Along the outer face of a robot's lower arm runs a channel, 56 mm wide, with the 38 mm cable harness in it. At mid-length something has to keep the harness in the channel and shield it from knocks.

The arm's face is flat there, and the harness lies with its top 4 mm below it. Four M6 threads stand round the datum, the middle of the covered stretch: ±104 along the arm and ±52 across. The arm is 160 wide here, and nothing should stand out past its sides.

Somebody may lean on the part with 300 N. It needs an electrical bond to the arm, which is painted, as the part will be. It comes off for cable repairs. Per year: 4,000.

The harness lies below the arm's face, so the cover can be a flat plate with no bends. It measures 244 × 122 mm, which leaves 18 mm beyond the screws lengthwise and 9 across, and stays inside the arm's width.

DC01 sheet of 2 mm is enough. It rests on the arm on both sides, so it spans only the 56 mm channel. With 300 N on a strip 56 wide, the stress is (300 × 56 / 4) / (56 × 2² / 6) = 113 MPa, below the sheet's yield.

The outline and the four 6.6 mm holes are cut by laser in one go. Corners have a 5 mm radius, and tumbling takes off the sharp edges before painting.

The bond to the arm needs no extra part on the plate: toothed washers under the screws bite through its paint.

CAD program (CadQuery, mm):

```python
"""Harness cover."""

import cadquery as cq

CLEAR = {3: 3.4, 4: 4.5, 5: 5.5, 6: 6.6, 8: 9, 10: 11, 12: 13.5, 16: 17.5, 20: 22}
COVER_SCREWS = (52, 104)

result = (
    cq.Workplane("XY")
    .box(244, 122, 2, centered=(True, True, False))
    .edges("|Z")
    .fillet(5)
    .faces(">Z")
    .workplane(origin=(0, 0, 2))
    .rect(2 * COVER_SCREWS[1], 2 * COVER_SCREWS[0], forConstruction=True)
    .vertices()
    .hole(CLEAR[6])
)
```
